This is the wall at the back of the monitor's slot. It separates the wet slot from the batteries and electronics in the hull.

Measure x from the robot's middle toward its left, and z up from the ground, in mm. The wall fits between two slot sides at x ±146, and meets the 4 mm floor, whose underside is at z 172. The cover's foam seal lands on its top edge at z 499. The monitor's seat is welded across its front at z 279 to 289.

A water pipe of 76 mm passes at x 0, z 235, in a rubber grommet made for an 84 mm hole and a 4 mm wall. Its lips reach 3 mm past the hole's edge on both faces. Three leads to the monitor cross at (-75, 440), (40, 470) and (90, 470), through M16 × 1.5 glands with 6 mm of thread. Hose spray hits the front. One per robot, 60 a year.

A flat plate of S235 does this job: laser cut, tapped, welded in and painted with the hull. Its width and height come from the slot sides, the floor and the seal.

The grommet asks for a 4 mm wall, and that also matches the floor for welding. The pipe's hole is 84 mm, so the pipe touches rubber only and can be drawn out. But the hole's top is at z 235 + 42 = 277, so the grommet's front lip would reach 280, 1 mm into the monitor's seat. So the fitter trims that lip by 1.5 mm at the top before it goes in, which leaves 0.5 mm under the seat. A weld under the seat would be in the lip's way too, so for 30 mm to either side of the middle the seat is welded to the wall from above only. Farther out the lip lies at least 10 mm below the seat. I put both on the hull's drawing as notes.

The glands could pass plain holes and take nuts behind, but someone would have to hold those nuts inside the hull. I tap the plate M16 × 1.5 instead. Four millimetres give 4 / 1.5 = 2.7 turns, enough for a gland that carries only its lead, and each one goes in from the front. The two upper glands stand 50 mm apart, which leaves room for a spanner.

CAD program (build123d, mm):

```python
"""Slot wall, drawn as seen from the front: x runs to the robot's left, y is the height above the ground, and z = 0 is the back face."""

import math
from build123d import *

CUT = Mode.SUBTRACT
HULL_T = 4
FLOOR_Z = 172
SLOT_X, SLOT_Y = 146, -352
RIM_GAP = 11
GLANDS = [(-75, 440), (40, 470), (90, 470)]  # (x, z) in the slot's wall
COVER_T = 1.5
CREASE = (-342, 515)
DECK_SLOPE = 0.29
PIPE_Z = 235
GROMMET_HOLE = 84  # the grommet's front lip is trimmed by 1.5 at the top, and within 30 of the middle the monitor's seat is welded on from above only


def outline(points, plane=Plane.XY):
    """A face from its corners; a third number rounds a corner, or chamfers it if negative."""
    spots, runs = [Vector(p[0], p[1]) for p in points], []
    for k, (p, spot) in enumerate(zip(points, spots)):
        size = p[2] if len(p) > 2 else 0
        back, on = (spots[k - 1] - spot).normalized(), (spots[(k + 1) % len(spots)] - spot).normalized()
        half = math.radians(back.get_angle(on)) / 2
        leg = size / math.tan(half) if size > 0 else -size
        crown = spot + (back + on).normalized() * (size / math.sin(half) - size) if size > 0 else None
        runs.append((spot + back * leg, crown, spot + on * leg))
    edges = []
    for (a, crown, b), (c, _, _) in zip(runs, runs[1:] + runs[:1]):
        if (b - a).length > 1e-6:
            edges.append(Edge.make_line(a, b) if crown is None else Edge.make_three_point_arc(a, crown, b))
        if (c - b).length > 1e-6:
            edges.append(Edge.make_line(b, c))
    face = Face(Wire(edges))
    return plane * (face if face.normal_at().Z > 0 else -face)


def deck_z(y):
    return CREASE[1] + DECK_SLOPE * (y - CREASE[0])


def deck_rim(y):
    """The hull's edge under the deck."""
    return y, deck_z(y) - (COVER_T + RIM_GAP) * math.hypot(1, DECK_SLOPE)


_, top = deck_rim(SLOT_Y)
with BuildPart() as wall:
    with BuildSketch():
        add(outline([(-SLOT_X, FLOOR_Z), (SLOT_X, FLOOR_Z), (SLOT_X, top), (-SLOT_X, top)]))
        with Locations((0, PIPE_Z)):
            Circle(GROMMET_HOLE / 2, mode=CUT)
        with Locations(*GLANDS):
            Circle(8, mode=CUT)  # M16 x 1.5
    extrude(amount=HULL_T)

result = wall.part
```
